Between the suction duct and the blower of a cleaning robot there is a gap that must be sealed against 1,800 Pa.

The duct's roof is flat, with a round opening of 32 mm, and extends at least 24 mm from the fan's axis. The blower's floor lies parallel to it, 2.1 mm higher, with an intake of 26 mm on the same axis. The blower hangs in rubber mounts and trembles a little at 18,000 rpm; the seal must not carry that into the duct, nor lift the blower. It is fitted to the duct first, and the blower is then lowered onto it. Clean, filtered air passes through. 60,000 a year.

The seal joins a fixed part to one that floats on rubber, so it has to be much softer than the mounts. I take a ring of foam, 3 mm thick, which the blower squeezes to 2.1 mm, or by 30 %. That keeps it in touch while the blower trembles, and it pushes back only gently.

The hole is 32 mm, the same as the duct's opening, so no foam hangs in the air stream. The outside is 44 mm. This gives a sealing face 6 mm wide, twice the foam's thickness, so the ring doesn't tip over when the blower comes down. It stays 2 mm inside the flat of the roof.

The ring is cut from sheet on a steel-rule die and glued to the duct, where it waits in place for the blower.

The model, in build123d:

```python
"""Fan gasket."""

from functools import cache
from build123d import *

GASKET_T = 3
FAN_EYE_D = 26


def discs(d, *places):
    with BuildSketch() as s:
        with Locations(*(places or [(0, 0)])):
            Circle(d / 2)
    return s.sketch


def prism(sketch, z0, z1, draft=0, on=Plane.XY):
    """The sketch at z0, drawn to z1 and narrowing by the draft on the way."""
    solids = []
    for face in sketch.faces():
        solid = Solid.extrude(face.moved(Pos(0, 0, z0)), (0, 0, z1 - z0))
        if draft:
            walls = [f for f in solid.faces() if abs(f.normal_at().Z) < 0.01]
            solid = solid.draft(walls, Plane((0, 0, z0), z_dir=(0, 0, z1 - z0)), draft)
        solids.append(solid.moved(on.location))
    return Part(solids) if len(solids) > 1 else solids[0]


def pad(sketch, z0, z1, draft=0, on=Plane.XY):
    add(prism(sketch, z0, z1, draft, on))


@cache
def make_fan_gasket():
    with BuildPart() as p:
        pad(discs(FAN_EYE_D + 18) - discs(FAN_EYE_D + 6), 0, GASKET_T)
    return p.part


result = make_fan_gasket()
```
